An air tank hangs on the side of a steel post, and the post's foot needs bracing against its beam. Both are square tubes of 30 mm in mild steel. The post stands upright on the beam with a weld all round its foot. One brace goes to each side of the post, in the plane of post and beam.

Take the corner between post and beam as zero. The tank's rounded bottom comes close on one side, so stay within a triangle of 65 mm along each tube.

The tank weighs 6.5 kg and hangs 117 mm off the post's axis. Allow also for a 100 N pull on the air tubes at the post's top, 570 mm up and in the same plane. Together that makes 65 N m at the foot. The frame is powder coated after welding. 80 a year.

A flat triangle in the plane of the bending is the lightest brace. I make it 50 mm along each tube, inside the 65 mm allowed, from 3 mm S235 plate.

The two braces share the 65 N m over a distance of about 80 mm, so each pushes or pulls with some 0.8 kN. Its foot is 44 x 3 mm, which makes 6 MPa.

The inner corner is cut off 6 mm along both edges, because the post's own weld runs there and the plate would otherwise ride on it. The two outer tips end in 4 mm flats, since a sharp point would burn away under the torch.

The piece is symmetrical, so it fits either side and either way up. It is laser-cut, welded along both tubes on their middle line and coated with the frame.

The part in OpenSCAD (millimetres):

```openscad
// Reservoir gusset.

$fn = 96;

GAS_PLATE_T = 3;

translate([0, 0, -GAS_PLATE_T / 2])
    linear_extrude(GAS_PLATE_T)
        polygon([[6, 0], [50, 0], [50, 4], [4, 50], [0, 50], [0, 6]]);
```
